- Keeps the free end of a ball screw within 0.25 mm of the axis of the hollow steel rod that slides over it.
- The screw's tip is a 7.94 mm journal. The bush sits between the screw's 14 mm shoulder and a 12 mm retaining clip, 10.2 mm apart.
- The rod's bore is 16 mm, as drawn, not ground.
- The screw turns at up to 3,000 rpm while the rod slides at 250 mm/s.
- Ahead of the bush the bore is closed; its air has to get past to a vent behind.
- Hardly any load; some grease.
- 300 a year, one in each cylinder.

This bush both turns on steel and slides in steel, with almost no load, at π × 8 mm × 50 turns a second = 1.3 m/s on the journal. Acetal does that with a trace of grease and cannot score the rod. It is turned from rod.

The outside is 15.7 mm, which leaves 0.3 mm for a drawn bore that varies. With the 8 mm hole on its journal, the tip stays within 0.18 mm of the bore's axis, and within 0.20 mm toward the two flats, where the bush can shift a little further. A length of 10 mm gives 0.2 mm of end play between shoulder and clip, so the bush is never pinched.

The moving rod pushes 201 mm² × 250 mm/s = 50 cm³/s of air past it. The round gap alone is 7.5 mm² and can fill with grease. Two milled flats, 14.4 mm across, add 5.5 mm². Chamfers of 0.8 mm lead it into the rod.

The part in OpenSCAD (millimetres):

```openscad
// Tip bush.

$fn = 96;

EDGE = 0.3;
ROD_BORE = 16;
SLIDE_PLAY = 0.3;  // on extruded and drawn faces
TIP_D = 8;
TIP_BUSH_L = 10;
TIP_BUSH_AF = 14.4;
TIP_BUSH_D = ROD_BORE - SLIDE_PLAY;
TIP_BUSH_CHAMFER = 0.8;


// The face that is revolved about X, as [radius, x].
module half_section() {
    ro = TIP_BUSH_D / 2;
    ri = TIP_D / 2;
    c = TIP_BUSH_CHAMFER;
    polygon([
        [ri + EDGE, 0],
        [ro - c, 0],
        [ro, c],
        [ro, TIP_BUSH_L - c],
        [ro - c, TIP_BUSH_L],
        [ri + EDGE, TIP_BUSH_L],
        [ri, TIP_BUSH_L - EDGE],
        [ri, EDGE]
    ]);
}


module bush() {
    intersection() {
        rotate([0, 90, 0])
            rotate_extrude()
                half_section();
        // two flats let the air in the rod pass
        cube([3 * TIP_BUSH_L, TIP_BUSH_AF, ROD_BORE], center = true);
    }
}

bush();
```
